An operator's console on a machine needs a surface for keyboard and mouse. The keyboard is 450 x 165 mm; the mouse is 60 x 112 mm and needs about 200 mm of width to move in. Neither may slide off to the front or the rear when the surface is tilted.

Datum: the middle of the surface's underside.
- Below it is a tilting bracket with a 190 x 110 mm plate and M5 threads at x = ±80, y = ±40.
- A bow handle of 10 mm round bar, for tilting and swinging the console, goes on one long side. Its M4 threads are 160 mm apart, centred, 10 mm above the underside.

People lean on it: allow 100 N at either end. Factory hall, touched all day, so no sharp or bare metal. 150 a year.

At 150 a year a moulded tray would never pay for its mould. I cut this one by laser from 1.5 mm DC01, bend it and powder coat it.

The keyboard's 450 mm plus room for the mouse gives a length of 660 mm. The depth is 220 mm, which takes the 165 mm keyboard with room to spare.

Both long edges are bent up by 16 mm. These rims stop things from sliding off, and they do the structural work. An end stands 235 mm out from the bracket, so 100 N there gives 23.5 N m. With the rims the section has about 3,300 mm⁴, which means roughly 100 MPa at the rim's edge and 0.6 mm of sag.

The rim's height also suits the handle. Its 10 mm bar covers 5 to 15 mm above the underside, and the rim is flat from 3 to 16. Two 4.5 mm holes take its screws, and four of 5.5 mm match the bracket. The short ends stay open, for cables and for wiping the tray clean.

The rims' four upper corners are rounded to 8 mm in the blank: left square, they would be sharp metal, 16 mm up at the open ends, where hands pass. Powder runs thin over a raw laser edge, so all edges are deburred and brushed round before coating.

A 3 mm rubber mat, cut to 650 x 210 mm, lies in the tray; it is a part of its own, which the program doesn't draw. The bracket's M5 screws go in from above, and their button heads stand 2.75 mm up, so on the bare sheet the keyboard would rock. Four 12 mm holes in the mat take the heads, which also keep it from sliding out at the open ends. The rims stand 11.5 mm above the mat, and still stop keyboard and mouse.

CAD program (CadQuery, mm):

```python
"""Keyboard tray."""

import cadquery as cq

CLEARANCE = {3: 3.4, 4: 4.5, 5: 5.5, 6: 6.6, 8: 9}

TRAY, HANDLE_SPAN = (660, 220, 16), 160
TRAY_HOLES = [(-80, -40), (-80, 40), (80, -40), (80, 40)]


def make_keyboard_tray():
    length, depth, rim = TRAY
    t = 1.5

    # A sheet with square flanges along its front and rear, inside radius t
    inside = (
        cq.Workplane("XY", origin=(0, 0, t))
        .box(length, depth - 2 * t, rim - t, centered=(True, True, False))
        .edges("|X and <Z")
        .fillet(t)
    )
    tray = (
        cq.Workplane("XY")
        .box(length, depth, rim, centered=(True, True, False))
        .edges("|X and <Z")
        .fillet(2 * t)
        .cut(inside)
    )

    tray = tray.edges("|Y").edges(">Z").fillet(8)  # the rims' corners, where hands pass; all edges are deburred and brushed round before coating

    # the screws' heads lie in the holes of a 3 mm rubber mat
    tray = (
        tray.copyWorkplane(cq.Workplane("XY"))
        .pushPoints(TRAY_HOLES)
        .circle(CLEARANCE[5] / 2)
        .cutThruAll()
    )
    tray = (
        tray.copyWorkplane(cq.Workplane("XZ", origin=(0, depth / 2, 0)))
        .pushPoints([(-HANDLE_SPAN / 2, rim / 2 + 2), (HANDLE_SPAN / 2, rim / 2 + 2)])
        .circle(CLEARANCE[4] / 2)
        .cutBlind(t)
    )
    return tray


result = make_keyboard_tray()
```
